- Job: holds the wearer's thigh, in its liner, on top of a powered leg. 5 a year.
- Datum: the face of the socket plate below, on the thigh's axis; heights go up from it.
- Limb in its liner, radius at height: 43 at 24, 51.5 at 37, 59 at 55, 64 at 95, 69 at 145, 73 at 215 mm.
- A metal anchor is glued in: a disc 66 mm across from 11 to 16 mm height, with four 12 mm sleeves on a 36 mm square that stand on the plate. Glue line 0.2 mm.
- The liner's locking pin passes the middle through a 12 mm way.
- Air valve with a 10 mm stem, in front at 24 mm height, facing 34 deg downward.
- The brim is about 185 mm up, lower toward the other leg; the sit bone rests on it at the inner rear.
- Load: 1130 N with a bending moment of up to 130 N m. Worn against clothing and sweat.

Each socket follows one limb, so I sinter it from PA12 powder. The wall is 3 mm along the thigh and thicker in the bowl, where the load gathers.

The floor is 11 mm thick and shut in between anchor and plate. The sleeves pass right through it, so the screws clamp metal and the nylon can't creep away under them. I estimate 16 MPa in the nylon at 130 N m, still to be tested.

The sleeve holes reach 31.7 mm from the axis, but the round end has a radius of only 27 mm at the plate. Four 21 mm bosses close them in with 4.3 mm of wall. The valve gets a boss too.

The brim slopes 15 deg down toward the other leg. At the inner rear it flares about 13 mm outward into a solid ledge for the sit bone.

Cut off flat, the brim would hurt the wearer: the sit bone would bear on a sharp inner edge, and the ledge would run out to a tip of only 40 deg. So the ledge's inner edge has a radius of 6 mm, its tip 2 mm and both edges of the remaining rim 1.2 mm. Toward its ends the ledge narrows to the 3 mm wall, so its inner radius runs down to 1.2 mm there, and the tip's radius runs into the rim's. The tip's radius takes about 3.5 mm off the flare, which would be 17 mm with a sharp tip.

CAD program (CadQuery, mm):

```python
"""Socket. The wearer's socket: its thick end is shut in between anchor and plate, and the liner's pin passes it into the lock.
The socket plate's face, from which the brief counts heights, lies on z = 165 here; x points forward and y toward the other leg."""

import math

import cadquery as cq

SOCKET_SQUARE = 36
SOCKET_BOLTS = [(x * SOCKET_SQUARE / 2, y * SOCKET_SQUARE / 2) for x in (-1, 1) for y in (-1, 1)]
SOCKET_Z = 165
SOCKET = [(27, 165), (41, 177), (53, 195), (62, 220), (67, 260), (72, 310), (76, 380)]  # radius, height
SOCKET_WALL, BRIM, SEAT_W, SEAT_DEPTH = 3, (350, 15), 20, 25  # the brim's height and slope, and its seat for the ischium
RIM_R, TIP_R = 1.2, 2  # radii on the rim's edges and on the seat's tip
SEAT_R, SEAT_R_START, SEAT_R_STEP = (1, 3, 5.5, 6, 6, 6, 5.5, 3, 1), 95, 10  # radius on the seat's inner edge, and where round the axis; it ends in the rim's
EASE = 0.05  # rounded surfaces stand off by so much, so that they cross the flat ones, with a crease of under 20 degrees, and don't only touch them
BOSS_D, SOCKET_FLOOR, BOWL = 21, 176, [(43, 189), (51.5, 202)]  # the floor is 11 thick, and the wall thins from 6 in the bowl
ANCHOR_D, ANCHOR_Z, SLEEVE_OD, BOND = 66, (179, 181), 12, 0.2  # metal backing plate: its dish at funnel and rim, its four sleeves, and the glue line round it
PIN_WAY = 12
VALVE, VALVE_SLOPE, VALVE_D = (51.5, 189), 34, 10
VALVE_SEAT = cq.Plane(
    (VALVE[0], 0, VALVE[1]),
    xDir=(0, 1, 0),
    normal=(-math.cos(math.radians(VALVE_SLOPE)), 0, math.sin(math.radians(VALVE_SLOPE))),
)
Z = cq.Vector(0, 0, 1)

slope = math.radians(BRIM[1])
brim = cq.Plane((0, 0, BRIM[0]), xDir=(1, 0, 0), normal=(0, math.sin(slope), math.cos(slope)))
brim_face = cq.selectors.DirectionMinMaxSelector(brim.zDir)  # the flat face on top of a body, along the brim's slope
above = cq.Workplane(brim).rect(200, 200).extrude(100)

seat = ANCHOR_D / 2 + BOND
inside = [(seat, ANCHOR_Z[1]), *BOWL, *[(r - SOCKET_WALL, z) for r, z in SOCKET[3:]]]
inner_line = cq.Edge.makeSpline([cq.Vector(*point) for point in inside])
inner_points = [inner_line.positionAt(k / 2000) for k in range(2001)]  # radius, height

socket = (
    cq.Workplane("XZ")
    .spline(SOCKET)
    .lineTo(0, SOCKET[-1][1])
    .lineTo(0, SOCKET_Z)
    .close()
    .revolve(360, (0, 0), (0, 1))
    .cut(above.translate(brim.zDir * EASE))
    .faces(brim_face)
    .edges()
    .fillet(RIM_R)
)

ledge_r = 2 * SOCKET[-2][0] / 3
ledge = (
    cq.Workplane(brim.rotated((0, 0, 135)))
    .workplane(offset=2 * EASE - SEAT_DEPTH)
    .moveTo(SOCKET[-2][0] / 3 - 10, 0)
    .circle(ledge_r)
    .workplane(offset=SEAT_DEPTH)
    .moveTo(SOCKET[-2][0] / 3 + SEAT_W, 0)
    .circle(ledge_r)
    .loft()
    .faces(brim_face)
    .edges()
    .fillet(TIP_R)
)
socket = socket.union(ledge).cut(above)

bosses = (
    cq.Workplane("XY", origin=(0, 0, SOCKET_Z))
    .pushPoints(SOCKET_BOLTS)
    .circle(BOSS_D / 2)
    .extrude(SOCKET_FLOOR - SOCKET_Z)
)
valve_boss = cq.Workplane(VALVE_SEAT).circle((VALVE_D + 8) / 2).extrude(6)
cavity = (
    cq.Workplane("XZ")
    .spline(inside)
    .lineTo(0, inside[-1][1])
    .lineTo(0, SOCKET_FLOOR)
    .lineTo(seat, SOCKET_FLOOR)
    .close()
    .revolve(360, (0, 0), (0, 1))
)
socket = socket.union(bosses).union(valve_boss).cut(cavity)
inner_rim = socket.faces(brim_face).val().innerWires()[0]
socket = socket.newObject(inner_rim.Edges()).fillet(RIM_R)

sections = []
for k, r in enumerate(SEAT_R):  # sections of the cut that rounds the seat's inner edge
    angle = math.radians(SEAT_R_START + SEAT_R_STEP * k)
    way = cq.Vector(math.cos(angle), math.sin(angle), 0)
    fall = way.y * brim.zDir.y / brim.zDir.z
    edge = min(inner_points, key=lambda p: abs(BRIM[0] - fall * p.x - p.y))
    foot = min(inner_points, key=lambda p: abs(edge.y - 12 - p.y))
    corner, far = [(x, BRIM[0] - fall * x + EASE) for x in (edge.x - EASE, edge.x + 12)]
    start = (foot.x - EASE, foot.y)
    section = (
        cq.Sketch()
        .polygon([start, corner, far, (edge.x - 12, edge.y + 12), start])
        .vertices(cq.selectors.NearestToPointSelector((*corner, 0)))
        .fillet(r)
        .reset()
    )
    sections.append(section.moved(cq.Plane((0, 0, 0), xDir=way, normal=way.cross(Z)).location))
socket = socket.cut(cq.Workplane("XY").placeSketch(*sections).loft())

valve_bore = cq.Workplane(VALVE_SEAT).circle((VALVE_D + 0.2) / 2).extrude(10)
floor_bores = (
    cq.Workplane("XY", origin=(0, 0, SOCKET_Z))
    .circle(PIN_WAY / 2)
    .pushPoints(SOCKET_BOLTS)
    .circle(SLEEVE_OD / 2 + BOND)
    .extrude(SOCKET_FLOOR - SOCKET_Z)
)

result = socket.cut(valve_bore).cut(floor_bores)
```
